The bar joins two guide sleeves to the runner block of a sliding tool arm. Datum: on the face that lies on the sleeves, midway between them, at mid-height. The sleeves are at x ±75 mm, with grooves 50 mm high, M4 threads at ±15 mm both ways round each centre, and a 4 mm dowel hole at x -90. The block, 84 x 48 mm with four M6 threads on 35 x 35, is centred at x 344 on the opposite face, and its lower side must be held level. A rope fitting with an M5 screw pulls up with 137 N at x 40, and the arm's buffer strikes the end at x 385. The tool brings 60 N m about the upright axis. Every gram here comes off the tool's allowed weight; 150 a year are built.

Weight decides the material. In 6061-T6 the bar weighs about 1.0 kg; in steel it would be 2.9 kg, and the tool would lose the difference. It is milled from flat bar, 505 mm long, 15 mm thick and 49.88 mm high, so it slides into the 50 mm grooves with 0.12 mm of play.

The 60 N m bends it the thin way. At the weakest row of holes, with the counterbores counted at full depth, 30 mm of height remains: 60,000 / (30 x 15² / 6) = 53 MPa, which is low.

The block is 48 mm wide, so under it the bar has less than 1 mm left for a locating edge. I make the bar 8 mm deeper there and leave a shoulder 40 x 4 x 3 mm, on which the block is pressed while its screws are tightened. Edges and shoulder are cut in one set-up, so the arm comes out level if the bar is pressed flat on the lower side of the groove at x 75 while all the sleeve screws are tightened, with both sleeves on their columns. In the other groove the dowel holds it at mid-height, 0.06 mm clear of each side. Otherwise it can tilt about the dowel by 0.1°: 0.06 mm over the 33 mm to that groove's far end. A third sleeve pattern, three M5 holes and an M8 hole are spare.

The part in build123d (millimetres):

```python
"""Carrier bar. Lies flat: X as in the brief, Y up its height, Z = 0 the face on the sleeves."""

from build123d import *

CLEARANCE = {4: 4.5, 5: 5.5, 6: 6.6, 8: 9.0, 10: 11.0}  # ISO 273 medium
COUNTERBORE = {4: (8, 5), 5: (10, 5.5), 6: (11, 6.5), 8: (15, 9)}  # diameter and depth for ISO 4762 heads
EDGE = 0.5  # lead-in of the dowel holes
PIN_FIT = 0.02  # a dowel's hole is reamed this much under where it is pressed in, and over where it slips
COLUMN_PITCH = 150
COLUMN_X = COLUMN_PITCH / 2
SLEEVE_SCREWS = 30
SLEEVE_PIN_D = 4
BAR_REAR, BAR_FRONT, BAR_H, BAR_T = -120, 385, 50, 15
BAR_PLAY = 0.12  # in the sleeves' grooves
BAR_CORNER, BAR_EDGE = 6, 0.8
STATIONS = [-COLUMN_X + k * COLUMN_PITCH for k in range(3)]  # hole patterns for sleeves; the third is spare
ROPE_OFFSET = 35  # from a sleeve's centre to a hole for the rope fitting
ANCHOR_HOLES = [x - ROPE_OFFSET for x in STATIONS] + [COLUMN_X + ROPE_OFFSET]
SENSOR_X = 123  # spare M8 hole
BLOCK_X = 344
BLOCK_W = 48
BLOCK_HOLES = 35
LEDGE_L, LEDGE_W, LEDGE_H = 40, 4, 3  # the bar's shoulder under the block's reference face, which sets the arm level
HEEL_L, HEEL_H, HEEL_CORNER, HEEL_ROOT = 44, 8, 4, 8  # the bar is deeper there
DOWN = (Align.CENTER, Align.CENTER, Align.MAX)
BELOW = (180, 0, 0)


def plain_hole(d, depth):
    """A flat-ended hole under the current locations."""
    Cylinder(d / 2, depth, align=DOWN, mode=Mode.SUBTRACT)


def lead_in(d, size=EDGE):
    Cone(d / 2, d / 2 + size, size, align=DOWN, mode=Mode.SUBTRACT)


def cap_screw_hole(size, depth):
    plain_hole(CLEARANCE[size], depth)
    plain_hole(*COUNTERBORE[size])


def rounded_outline(corners):
    """A face from (x, y, corner radius) points."""
    with BuildSketch() as outline:
        with BuildLine():
            Polyline(*[c[:2] for c in corners], close=True)
        make_face()
        for x, y, radius in corners:
            if radius:
                fillet(outline.vertices().sort_by_distance((x, y, 0))[0], radius)
    return outline.sketch


BAR_SIDE = (BAR_H - BAR_PLAY) / 2
HEEL = [(BLOCK_X - HEEL_L / 2 - HEEL_H, -BAR_SIDE, HEEL_ROOT), (BLOCK_X - HEEL_L / 2, -BAR_SIDE - HEEL_H, HEEL_CORNER),
        (BLOCK_X + HEEL_L / 2, -BAR_SIDE - HEEL_H, HEEL_CORNER), (BLOCK_X + HEEL_L / 2 + HEEL_H, -BAR_SIDE, HEEL_ROOT)]
BAR_PLAN = [(BAR_REAR, -BAR_SIDE, BAR_CORNER), *HEEL, (BAR_FRONT, -BAR_SIDE, BAR_CORNER), (BAR_FRONT, BAR_SIDE, BAR_CORNER), (BAR_REAR, BAR_SIDE, BAR_CORNER)]

with BuildPart() as bar:
    with BuildSketch():
        add(rounded_outline(BAR_PLAN))
    extrude(amount=BAR_T, dir=(0, 0, 1))
    chamfer(bar.edges().filter_by(Plane.XY), BAR_EDGE)
    with Locations((BLOCK_X, -BLOCK_W / 2, BAR_T)):
        Box(LEDGE_L, LEDGE_W, LEDGE_H, align=(Align.CENTER, Align.MAX, Align.MIN))
    with Locations(*[(x, 0, BAR_T) for x in STATIONS]):
        with GridLocations(SLEEVE_SCREWS, SLEEVE_SCREWS, 2, 2):
            cap_screw_hole(4, BAR_T)
        with Locations((-SLEEVE_SCREWS / 2, 0)):
            plain_hole(SLEEVE_PIN_D - PIN_FIT, BAR_T)
            lead_in(SLEEVE_PIN_D - PIN_FIT)
    with Locations(*[(x, 0, BAR_T) for x in ANCHOR_HOLES]):
        plain_hole(5, BAR_T)
    with Locations((SENSOR_X, 0, BAR_T)):
        plain_hole(8, BAR_T)
    with Locations(Location((BLOCK_X, 0, 0), BELOW)):  # for the runner block
        with GridLocations(BLOCK_HOLES, BLOCK_HOLES, 2, 2):
            cap_screw_hole(6, BAR_T)

result = bar.part
```
